The last piece of a soft robot finger touches people, mugs and tomatoes, and carries 0.07 kg. It must join permanently to the finger's soft silicone body, whose end face is 18 mm wide with a round back of R9 and a flat palm side 9 mm from the axis. A nylon sleeve 0.5 mm thick ends in that face; round the back and sides it is the rim, 0.15 mm inside this outline.

Three rubber light guides stick out of that face as loops, and you have to enclose them; the longest reaches about 17 mm. A stiff touch plate, printed in resin, is clipped to that one. Its outer face is curved, R7.8 about a point on the axis 11 mm from the end face, 10 mm wide, on the palm side. A light press on the pad must reach this plate, and nothing hard may be felt. It has four 1.5 mm holes.

Each hand has five, so we need 25 a year.

The joint decides the material: the same soft silicone as the body, poured onto its end in a second mould, fuses with it and flows round the loops. No adhesive line is left to peel. The sleeve's edge doesn't fuse, so round the back and sides the outer 0.65 mm of the tip only lies on it or stands over it. The joint is the silicone beside the sleeve, about 200 mm², which is ample for 0.07 kg.

The tip is 20 mm long, so about 3 mm is left beyond the longest loop for the touch plate and its skin. It carries on the body's section and is rounded over the last 9 mm, at R9 about the same centre as the touch plate. The skin over the plate is therefore an even 1.2 mm: thin enough to pass on a light press, thick enough to hide the edge. Silicone runs through the plate's four holes and ties the skin to the rubber beneath. This silicone cures with platinum, and printed resin can keep it from setting. The plate, and the mould if it is printed too, are therefore washed, fully cured and sealed with acrylic lacquer, and a dab of silicone on a spare print must set before a tip is poured.

Seen from the side, the back stays square to the end, like a nail. A seam 0.15 mm high and 0.4 wide runs round the tip just before the rounding.

CAD program (build123d, mm):

```python
"""Fingertip."""

import functools
from build123d import *

DIGIT_D = 18
DIGIT_R = DIGIT_D / 2
DIGIT_CORNER = 1
TIP_L = 20
SEAM_H, SEAM_W = 0.15, 0.4  # the mould's seam round the fingertip
GUIDES = {"top": (3.35, -4.65, 45), "middle": (5.85, 0.35, 0), "bottom": (6.5, 6.4, 0)}
GUIDE_W = 3
GRIPPED_W = 2.7  # the touch plate's clip pinches the longest light guide, and so keeps its place in the mould
LOOP_RUN = 1  # into the fingertip before the half turn
TOUCH_RUN, TOUCH_R, TOUCH_TILT = 6.5, 5, 35  # the bottom guide's way up behind the pad of the tip
KEY_D = 1.5
PAD_SKIN, PAD_T, PAD_W = 1.2, 1, 10
PAD_FROM, PAD_TO = 10, 80  # degrees round the pad
PAD_KEY_X, PAD_KEYS = 2.8, (20, 45)  # two pairs of holes, at these degrees, tie the skin to the silicone under the pad
CLIP_WALL, CLIP_W, CLIP_GAP, STEM_T = 0.8, 2, 2, 1.5
ON_FLOOR = (Align.CENTER, Align.CENTER, Align.MIN)


def digit_section(grow=0.0):
    """Round back, flat palm face."""
    r = DIGIT_R + grow
    with BuildSketch() as section:
        with BuildLine():
            ThreePointArc((-r, 0), (0, -r), (r, 0))
            FilletPolyline((r, 0), (r, r), (-r, r), (-r, 0), radius=DIGIT_CORNER + grow)
        make_face()
    return section.sketch


def leg_place(kind, side):
    """The LED's leg (side 1) or the photodiode's (side -1)."""
    x, y, turn = GUIDES[kind]
    return Pos(side * x, y) * Rot(Z=side * turn)


def leg_section(kind, width, outward=0.0):
    """A square in each leg, drawn out so far toward its own -y."""
    with BuildSketch() as legs:
        with Locations(*[leg_place(kind, side) * Pos(Y=-outward / 2) for side in (1, -1)]):
            Rectangle(width, width + outward)
    return legs.sketch


def loop_place(kind):
    """Where a waveguide's half turn begins, in the fingertip's frame."""
    y = GUIDES[kind][1]
    if kind != "bottom":
        return Pos(Z=LOOP_RUN)
    return Pos(0, y - TOUCH_R, TOUCH_RUN) * Rot(X=TOUCH_TILT) * Pos(Y=TOUCH_R - y)


def loop_of(kind, legs):
    """The section of two legs, carried on into the fingertip and round the half turn."""
    y, place = GUIDES[kind][1], loop_place(kind)
    with BuildPart() as loop:
        extrude(legs, TOUCH_RUN if kind == "bottom" else LOOP_RUN)
        if kind == "bottom":
            revolve(legs.moved(Pos(Z=TOUCH_RUN)).faces(), Axis((0, y - TOUCH_R, TOUCH_RUN), (1, 0, 0)), TOUCH_TILT)
        revolve(legs.faces().sort_by(Axis.X)[-1].moved(place), Axis((0, y, 0), (0, -1, 0)).located(place), 180)
    return loop.part


@functools.cache
def guide_loop(kind):
    """The part of a waveguide that lies in the fingertip."""
    return loop_of(kind, leg_section(kind, GUIDE_W))


def apex_place(kind):
    """The middle of a waveguide's half turn, in the fingertip's frame."""
    x, y, _ = GUIDES[kind]
    return loop_place(kind) * Pos(0, y, x)


@functools.cache
def tip_blank():
    """Round in plan and on the pad, square at the nail; a fine seam runs round it where the rounding begins."""
    with BuildPart() as blank:
        extrude(digit_section(), TIP_L)
        with BuildSketch(Plane.XZ):
            with Locations((0, TIP_L - DIGIT_R)):
                Circle(DIGIT_R)
                Rectangle(DIGIT_D, TIP_L, align=(Align.CENTER, Align.MAX))
        extrude(amount=DIGIT_D, both=True, mode=Mode.INTERSECT)
        with BuildSketch(Plane.YZ):
            with Locations((0, TIP_L - DIGIT_R)):
                Circle(DIGIT_R)
                Rectangle(DIGIT_D, TIP_L, align=(Align.CENTER, Align.MAX))
            Rectangle(DIGIT_D, TIP_L, align=(Align.MAX, Align.MIN))
        extrude(amount=DIGIT_D, both=True, mode=Mode.INTERSECT)
        extrude(digit_section(SEAM_H).moved(Pos(Z=TIP_L - DIGIT_R - 2 * SEAM_W)), SEAM_W, dir=(0, 0, 1))
    return blank.part


@functools.cache
def make_tip_plate():
    """A stiff pad under the skin; its stem and clip pass a touch on to the bottom waveguide."""
    outer, centre = DIGIT_R - PAD_SKIN, (0, TIP_L - DIGIT_R)
    apex = Plane(apex_place("bottom") * Plane.YZ.location)
    with BuildPart() as plate:
        with BuildSketch(Plane.YZ):
            with Locations(centre):
                SlotArc(Edge.make_circle(outer - PAD_T / 2, start_angle=PAD_FROM, end_angle=PAD_TO), PAD_T)
        extrude(amount=PAD_W / 2, both=True)
        with Locations(*[Pos(side * PAD_KEY_X, *centre) * Rot(X=angle - 90) for side in (1, -1) for angle in PAD_KEYS]):
            Cylinder(KEY_D / 2, DIGIT_R, align=ON_FLOOR, mode=Mode.SUBTRACT)
        with BuildSketch(apex):
            Rectangle(GUIDE_W + 2 * CLIP_WALL, GUIDE_W + 2 * CLIP_WALL)
            Rectangle(DIGIT_R, STEM_T, align=(Align.MIN, Align.CENTER))
            Rectangle(DIGIT_R, CLIP_GAP, align=(Align.MAX, Align.CENTER), mode=Mode.SUBTRACT)
        extrude(amount=CLIP_W / 2, both=True)
        for plane in (Plane.XZ, Plane.YZ):
            with BuildSketch(plane):
                with Locations(centre):
                    Circle(outer)
            extrude(amount=DIGIT_D, both=True, mode=Mode.INTERSECT)
        add(loop_of("bottom", leg_section("bottom", GRIPPED_W)), mode=Mode.SUBTRACT)
    return plate.part


@functools.cache
def make_fingertip():
    """Fuses with the actuator, and holds the loops and the tip plate."""
    with BuildPart() as tip:
        add(tip_blank())
        for kind in GUIDES:
            add(guide_loop(kind), mode=Mode.SUBTRACT)
        add(make_tip_plate(), mode=Mode.SUBTRACT)
    return tip.part


result = make_fingertip()
```
